This is the lid and operator's console of a robot's control cabinet, 300 a year, in a dusty hall. Take x and y from the arm's vertical axis, front negative. The cabinet is 400 wide, from y -910 to 290; the lid is level at 1,110 above the floor and falls 38° ahead of y -622. The arm's foot, within ±103, passes through it onto a separate column, whose 386 x 360 mounting plate lies under the lid; a foam seal between the two, squeezed to 2, keeps dust out round the foot. M5 screws in 8 mm sleeves tie the lid to that column at ±175/±160; it may stand 1.5 mm out of place. An M25 conduit gland on the column rises at -20/-155. On the level part sit 22 mm devices at -125/-465, 108/-500 and 66/-385, and sensors with M3 screws at -52±12/-522 and 98±12/-556, leads at -110/-522 and 98/-556. Up the slope from the front edge: five 22 mm buttons, 75 apart, at 62; a screen body of 310 x 176 at 216, M3 screws 326 x 192.

Lid and console are one blank of 2 mm DC01 with a single 38° bend, 3 mm inside radius. There is then no joint between the sloped and the level part for dust to enter, and every cut-out is lasered in the flat.

The arm stands on its own column, so the lid must not touch it. A 256 x 250 mm opening leaves at least 22 mm round the foot. The lid and the column are separate weldments and never line up exactly. The holes for the 8 mm sleeves are therefore 11.5 mm, which lets the lid shift 1.75 mm any way, and the gland's hole is 28.5 mm for the same reason.

Buttons and lamps get 22.5 mm holes, sensor leads 8 mm. The screen's cut-out is 312 x 178 mm, 1 mm larger a side than its body. The console's front corners are rounded to 34 mm so that no sharp point faces the operator. It is powder-coated after welding to the walls.

The part in build123d (millimetres):

```python
"""Cabinet top."""

import math
from build123d import *

DECK_Z = 1110  # top of the cabinet
CLEAR = {3: 3.4, 4: 4.5, 5: 5.5, 6: 6.6, 8: 9, 10: 11, 12: 13.5}
SHEET = 2
WIDTH = 400
FRONT_Y = -910
REAR_Y = 290
KNEE_Y = -622  # where the console slope begins
SLOPE = 38
FRONT_R = 30
BEND_R = 3  # inside
SCREEN = (342, 208, 216)  # bezel, and its middle up the slope
SCREEN_BODY = (310, 176, 36)
BUTTON_ROW, BUTTON_PITCH, BUTTON_HOLE = 62, 75, 22.5
DECK_OPENING = (256, 250)
CONDUIT_AT = (-20, -155)
DECK_LAMPS = ((-125, -465), (108, -500))
BUZZER_AT = (66, -385)
DECK_SWITCH_AT = (-52, -522)
DECK_LEAD_AT = (-110, DECK_SWITCH_AT[1])  # where the switch's lead goes through the deck
DECK_SENSOR_AT = (98, -556)
TOP_PLATE = (386, 360, 25)  # 5 clear of the cabinet's walls, which are lowered past it


def outline(points):
    """A face through points; a third number rounds that corner, or chamfers it if negative."""
    with BuildSketch() as sketch:
        with BuildLine():
            Polyline([p[:2] for p in points], close=True)
        make_face()
        for u, v, size in (p for p in points if len(p) > 2):
            corner = sketch.vertices().sort_by_distance((u, v, 0))[0]
            fillet(corner, size) if size > 0 else chamfer(corner, -size)
    return sketch.sketch


def corners(u, v, at=(0, 0)):
    return [(at[0] + a * u / 2, at[1] + b * v / 2) for a, b in ((1, 1), (-1, 1), (-1, -1), (1, -1))]


def up(z, x=0):
    return Plane(origin=(x, 0, z), x_dir=(1, 0, 0), z_dir=(0, 0, 1))


TAN, COS = math.tan(math.radians(SLOPE)), math.cos(math.radians(SLOPE))
CONSOLE = Plane(origin=(0, FRONT_Y, DECK_Z - (KNEE_Y - FRONT_Y) * TAN), x_dir=(1, 0, 0), z_dir=(0, -TAN, 1))
WALL_TOP = DECK_Z - SHEET
BUTTON_SPOTS = [((k - 2) * BUTTON_PITCH, BUTTON_ROW) for k in range(5)]
SCREEN_SPOTS = corners(SCREEN[0] - 16, SCREEN[1] - 16, (0, SCREEN[2]))
DECK_SPOTS = corners(WIDTH - 50, TOP_PLATE[1] - 40)
DECK_FLOAT = 3.5  # the deck's holes are this much oversize, so that it finds its own place
DECK_SLEEVE = 8  # under each washer; it stands on the mounting plate and limits the seal's squeeze
LEAD_HOLE = 8  # for a sensor's lead


def under_slope(y):
    return DECK_Z - SHEET / COS + (y - KNEE_Y) * TAN


def sensor_spots(at):
    return [(at[0] - 12, at[1]), (at[0] + 12, at[1])]


def plate_cuts():
    """What the deck and its seal leave open over the mounting plate."""
    with BuildSketch() as cuts:
        RectangleRounded(*DECK_OPENING, 6)
        for spots, d in ((DECK_SPOTS, DECK_SLEEVE), ([CONDUIT_AT], 25)):
            with Locations(*spots):
                Circle((d + DECK_FLOAT) / 2)
    return cuts.sketch


def deck_cuts():
    with BuildSketch() as cuts:
        add(plate_cuts())
        for spots, d in (([*DECK_LAMPS, BUZZER_AT], BUTTON_HOLE), (sensor_spots(DECK_SWITCH_AT) + sensor_spots(DECK_SENSOR_AT), CLEAR[3]), ([DECK_LEAD_AT, DECK_SENSOR_AT], LEAD_HOLE)):
            with Locations(*spots):
                Circle(d / 2)
    return cuts.sketch


def console_cuts():
    """Screen, buttons, and the two rounded front corners."""
    r = FRONT_R + 4
    with BuildSketch() as cuts:
        with Locations((0, r / 2 - 2)):
            Rectangle(WIDTH + 8, r + 4)
        with Locations((0, 2 * r)):
            RectangleRounded(WIDTH, 4 * r, r, mode=Mode.SUBTRACT)
        with Locations((0, SCREEN[2])):
            RectangleRounded(SCREEN_BODY[0] + 2, SCREEN_BODY[1] + 2, 2)
        for spots, d in ((SCREEN_SPOTS, CLEAR[3]), (BUTTON_SPOTS, BUTTON_HOLE)):
            with Locations(*spots):
                Circle(d / 2)
    return cuts.sketch


lip, knee = CONSOLE.from_local_coords((0, 0, -SHEET)), KNEE_Y + (WALL_TOP - under_slope(KNEE_Y)) / TAN
with BuildPart() as part:
    extrude(Plane.YZ * outline([(FRONT_Y, CONSOLE.origin.Z), (KNEE_Y, DECK_Z, BEND_R + SHEET), (REAR_Y, DECK_Z), (REAR_Y, WALL_TOP), (knee, WALL_TOP, BEND_R), (lip.Y, lip.Z)]), WIDTH / 2, both=True)
    extrude(up(DECK_Z) * deck_cuts(), 2 * SHEET, both=True, mode=Mode.SUBTRACT)
    extrude(CONSOLE * console_cuts(), 2 * SHEET, both=True, mode=Mode.SUBTRACT)

result = part.part
```
